- Brings the torch axis's drive from a belt outside a robot's wrist to a bevel gear inside it.
- All positions run outwards along the shaft from the wrist centre.
- Bevel gear: 8 mm bore, 2 mm keyway, M4 set screw at 55. Its hub ends at 60, with a 1.5 mm washer behind it.
- Bearings: two, 15 × 28 × 7 mm, at 61.5–68.5 and 76–83.
- Oil seal: 15 mm lip, between the bearings; it keeps the gears' grease from the belt.
- Belt pulley: 14 mm bore, 5 mm keyway, from 85 to 100. M4 set screw at 93, opposite the keyway.
- Peak torque 1.6 N m, 5,200 rpm, both directions. The gear teeth push with about 200 N at 48.5.
- 300 needed a year.

Everything slides on from one end or the other, so the diameters step up to a single collar: 8 mm for the gear, 15 for bearings and seal, an 18 mm collar from 83 to 85, then 14 for the pulley. The collar locates the outer bearing on one side and the pulley on the other.

The 8 mm end is the weak place. Beside the keyway a 6.8 mm core is left. At the keyway's outer end the tooth force bends it with 200 N × 11 mm = 2.2 N m, or 71 MPa, and 1.6 N m twists it at 26 MPa. 42CrMo4 bar, as sold, carries both easily.

It is turned, and the keyways are milled. A flat 0.5 mm deep, a quarter turn from the gear's keyway, gives the gear's set screw a seat and keeps its burr out of the bore. The pulley's set screw has a flat too, 0.5 mm deep and 6 mm long, at 93, opposite the pulley's keyway: on the round, its burr would score the bore when the pulley is drawn off.

The seal's track is hardened against wear at 4 m/s, and the 15 mm journal is ground for a tight fit in the bearings. A grinding wheel can't leave a square corner at the collar, and the bearing's edge clears a fillet of 0.3 mm at most. So a relief groove 2 mm wide and 0.2 mm deep is turned in the journal, at 81–83, before it is ground.

CAD program (OpenSCAD, mm):

```openscad
// Shaft from the torch axis's belt pulley to its bevel (mitre) gear; z runs outwards from the wrist centre

$fn = 96;
eps = 0.01;

JOURNAL = 0.005;
LEAD = 0.5;  // lead-in chamfer

WRIST_SERVO_SHAFT = 14;  // 60 frame, 400 W
WRIST_SERVO_KEY = 5;
PULLEY_Y = 85;
PULLEY_SCREW_Z = 8;  // from the pulley's inner end
MODULE = 1;
WHEEL_TEETH = 54;
PINION_TEETH = 26;
PINION_Y = MODULE * (WHEEL_TEETH + PINION_TEETH) / 2;
MITRE_BORE = 8;
MITRE_SCREW = 15;
SHAFT_FLAT = 0.5;
TRUNNION_Y = [57.5, 64.5, 68, 83];
SHAFT_BEARING = [15, 28, 7];
SHAFT_Y = [50, 61.5, 100];
SHAFT_KEY = [93, 12];
RELIEF = [2, 0.2];  // width and depth of the groove in which the grinding wheel runs out at the collar
MITRE_KEY = [2, 15.5, 8];  // DIN 6885: width, place and length
MITRE_KEY_FLOOR = 2.8;
KEY_FLOOR = WRIST_SERVO_SHAFT / 2 - 3;

// The turned outside as (radius, z), with every edge that stands out chamfered.
module j6_shaft() {
    mitre_r = (MITRE_BORE - 0.02) / 2;
    journal_r = (SHAFT_BEARING[0] + JOURNAL) / 2;
    relief_r = journal_r - RELIEF[1];
    collar_r = (SHAFT_BEARING[0] + 3) / 2;
    pulley_r = (WRIST_SERVO_SHAFT - 0.02) / 2;

    rotate_extrude()
        polygon([
            [0, SHAFT_Y[0]],
            [mitre_r - LEAD, SHAFT_Y[0]],
            [mitre_r, SHAFT_Y[0] + LEAD],
            [mitre_r, SHAFT_Y[1]],
            [journal_r - LEAD, SHAFT_Y[1]],
            [journal_r, SHAFT_Y[1] + LEAD],
            [journal_r, TRUNNION_Y[3] - RELIEF[0]],
            [relief_r, TRUNNION_Y[3] - RELIEF[0]],
            [relief_r, TRUNNION_Y[3]],
            [collar_r - LEAD, TRUNNION_Y[3]],
            [collar_r, TRUNNION_Y[3] + LEAD],
            [collar_r, PULLEY_Y - LEAD],
            [collar_r - LEAD, PULLEY_Y],
            [pulley_r, PULLEY_Y],
            [pulley_r, SHAFT_Y[2] - LEAD],
            [pulley_r - LEAD, SHAFT_Y[2]],
            [0, SHAFT_Y[2]]
        ]);
}

module key_shape(width, z, length, floor_x, top_x) {
    translate([floor_x, 0, z])
        rotate([90, 0, 90])
            linear_extrude(top_x - floor_x)
                hull()
                    for (side = [-1, 1])
                        translate([0, side * (length - width) / 2])
                            circle(d = width);
}

module screw_flat(z) {
    translate([-6, MITRE_BORE / 2 - SHAFT_FLAT, z - 3])
        cube([12, 1, 6]);
}

module mitre_keyway(apex = 0) {
    translate([0, 0, apex])
        key_shape(MITRE_KEY[0], MITRE_KEY[1], MITRE_KEY[2], MITRE_KEY_FLOOR, MITRE_BORE);
}

screw_z = PULLEY_Y + PULLEY_SCREW_Z;

// opposite the pulley's keyway
module pulley_flat() {
    translate([SHAFT_FLAT - WRIST_SERVO_SHAFT / 2 - 1, -6, screw_z - 3])
        cube([1, 12, 6]);
}

difference() {
    j6_shaft();
    key_shape(WRIST_SERVO_KEY, SHAFT_KEY[0], SHAFT_KEY[1], KEY_FLOOR, 10);
    mitre_keyway(PINION_Y);
    screw_flat(PINION_Y + MITRE_SCREW);
    pulley_flat();
}
```
